Fitters turn a fine levelling screw by hand through a window in an upright plate, and this wheel is what they touch. The plate is 12.7 mm thick and the screw's axis runs in its mid-plane. The window is 13.6 mm wide along that axis and 32 mm long across it. The wheel sits on a 4.96 mm shank with a flat 2 mm from the axis, 5 mm long, and moves 3 mm each way with the screw.

Expect up to 0.2 N m, with greasy gloves, in a cleanroom. The yearly need is 600.

The window less 6 mm of travel leaves 7.6 mm, so the wheel is 7 mm thick. The diameter has to bring the rim out of the plate. At 19 mm it stands 3.15 mm proud of each face, enough for a fingertip, and the 32 mm window leaves up to 6.5 mm beyond the rim at each end. At 0.2 N m the finger pushes with 0.2 / 0.0095 = 21 N.

I turn it from 6061 bar, knurl the rim for grip (it is drawn plain) and ream the bore to 5 mm in the same chucking, so that it runs true. Both rims get a 0.5 mm chamfer. One radial M3 hole at mid-thickness takes a set screw onto the shank's flat, so the torque doesn't rest on friction alone. A 6 mm set screw ends 1.5 mm below the rim and can't catch a glove. Black anodising gives a surface that doesn't flake.

CAD program (OpenSCAD, mm):

```openscad
// Thumbwheel.

$fn = 96;

WHEEL_D = 19;
WHEEL_T = 7;
SHANK_D = 5;

// A round sleeve with chamfered outer edges.
module sleeve(outer, inner, length, edge = 0.3) {
    rotate_extrude()
        polygon([
            [inner / 2, 0],
            [outer / 2 - edge, 0],
            [outer / 2, edge],
            [outer / 2, length - edge],
            [outer / 2 - edge, length],
            [inner / 2, length]
        ]);
}

difference() {
    sleeve(WHEEL_D, SHANK_D, WHEEL_T, 0.5);

    // Radial hole through one side, from the shank bore outwards
    translate([0, 0, WHEEL_T / 2])
        rotate([0, 90, 0])
            cylinder(d = 3, h = WHEEL_D);
}
```
